- Link between a boat and its camera, with a friction hinge at each end, set by hand.
- Datum: the lower hinge's axis. The upper axis is 144 mm above and parallel.
- Lower hinge: two fixed plates 55.6 mm apart, each with an M5 stud and a rubber disc, 30 mm across and 0.8 mm thick when squeezed. The nuts go on from inside. A 6 mm pin reaches 4.2 mm past each disc, 20 mm from the axis, aft and 20 degrees below level.
- Upper hinge: the camera's 36.4 mm wide tongue with the same discs, one M5 bolt right through, and a 6 mm pin 50 mm long, 20 mm from the axis, aft and 10 degrees above level.
- Travel: lower 10 degrees aft to 45 forward; upper 45 up to 20 down. The pins must end it.
- Load: 50 N on the camera, 157 mm above the datum.
- Outdoors. One a year.

Both hinges clamp by squeezing, so both ends are forks with 8 mm legs that can flex onto the discs. The body is 54 mm wide and 56 mm deep. The lower fork is open inside for its nuts.

At the lower fork's root the shove gives 50 N x 141 mm = 7.1 N m. Two legs 8 x 56 mm have 8,400 mm³, so 0.8 MPa. Printed PETG is ample if the layers run from hinge to hinge, so it prints lying on its front face.

Curved slots at 20 mm radius end the travel. The lower ones are blind, 5 mm deep, so the pins stay captive. At a stop, 50 N on a 157 mm lever puts 50 x 157 / (2 x 20) = 196 N on each pin, or 8 MPa on the plastic. The upper slot is open on one side, to let the long pin in.

Between the forks the column is a channel open aft, with a cross web and a 6 mm front wall.

The model, in build123d:

```python
"""Column. A channel that is open aft and forked at both ends; its lower pivot is the origin."""

from build123d import *

HEIGHT_PIVOT_Z = 468
TILT_PIVOT_Z = 612
HEIGHT_RANGE, TILT_RANGE = (-10, 45), (-45, 20)
COLUMN_DEPTH, COLUMN_WIDTH, COLUMN_LEG = 56, 54, 8
STOP_PIN_D, STOP_PIN_R = 6, 20
Y = Vector(0, 1, 0)
CUT = Mode.SUBTRACT


def block(x0, x1, y0, y1, z0, z1, mode=Mode.ADD):
    with Locations(((x0 + x1) / 2, (y0 + y1) / 2, (z0 + z1) / 2)):
        Box(abs(x1 - x0), abs(y1 - y0), abs(z1 - z0), mode=mode)


def boss(at, way, d, length, mode=Mode.ADD):
    with Locations(Plane(at, z_dir=way).location):
        Cylinder(d / 2, length, align=(Align.CENTER, Align.CENTER, Align.MIN), mode=mode)


def hole(at, way, d, depth):
    boss(at, way, d, depth, CUT)


def arc_slot(centre_z, angles, y0, y1):
    """The way of a stop pin about a pivot on the column's centre line; angles from +X toward +Z."""
    with BuildSketch(Plane.XZ.offset(-y0)) as slot:
        with Locations((0, centre_z)):
            SlotArc(Edge.make_circle(STOP_PIN_R, Plane.XY, angles[0] + 0.6, angles[1] - 0.6), STOP_PIN_D + 0.5)
    extrude(slot.sketch, amount=y1 - y0, dir=Y, mode=CUT)


COLUMN_LENGTH = TILT_PIVOT_Z - HEIGHT_PIVOT_Z
HEIGHT_PIN, TILT_PIN = 200, 170  # where the stop pins stand, in degrees from +X toward +Z

r, half = COLUMN_DEPTH / 2, COLUMN_WIDTH / 2
gap, fork, neck = half - COLUMN_LEG, 16, COLUMN_LENGTH - 36
with BuildPart() as column:
    with BuildSketch(Plane.XZ):
        with Locations((0, COLUMN_LENGTH / 2)):
            SlotCenterToCenter(COLUMN_LENGTH, COLUMN_DEPTH, rotation=90)
    extrude(amount=half, both=True)
    block(-r, r, -gap, gap, -r, fork, CUT)
    block(-r, r, -gap, gap, neck, COLUMN_LENGTH + r, CUT)
    for z0, z1 in ((fork + 14, 59), (65, neck - 12)):
        block(-r, r - 6, 2 - gap, gap - 2, z0, z1, CUT)
    for s in (-1, 1):  # the sunk panel on each side
        block(-r + 5, r - 5, s * half, s * (half - 4), 34, neck + 2, CUT)
    for z in (0, COLUMN_LENGTH):
        hole((0, -half, z), Y, 5.3, COLUMN_WIDTH)
    for y in (-half, half - 5):  # blind, so that the pins are captive
        arc_slot(0, [HEIGHT_PIN + a for a in HEIGHT_RANGE], y, y + 5)
    arc_slot(COLUMN_LENGTH, [TILT_PIN - a for a in TILT_RANGE[::-1]], 2.5 - half, half)  # blind to starboard

result = column.part
```
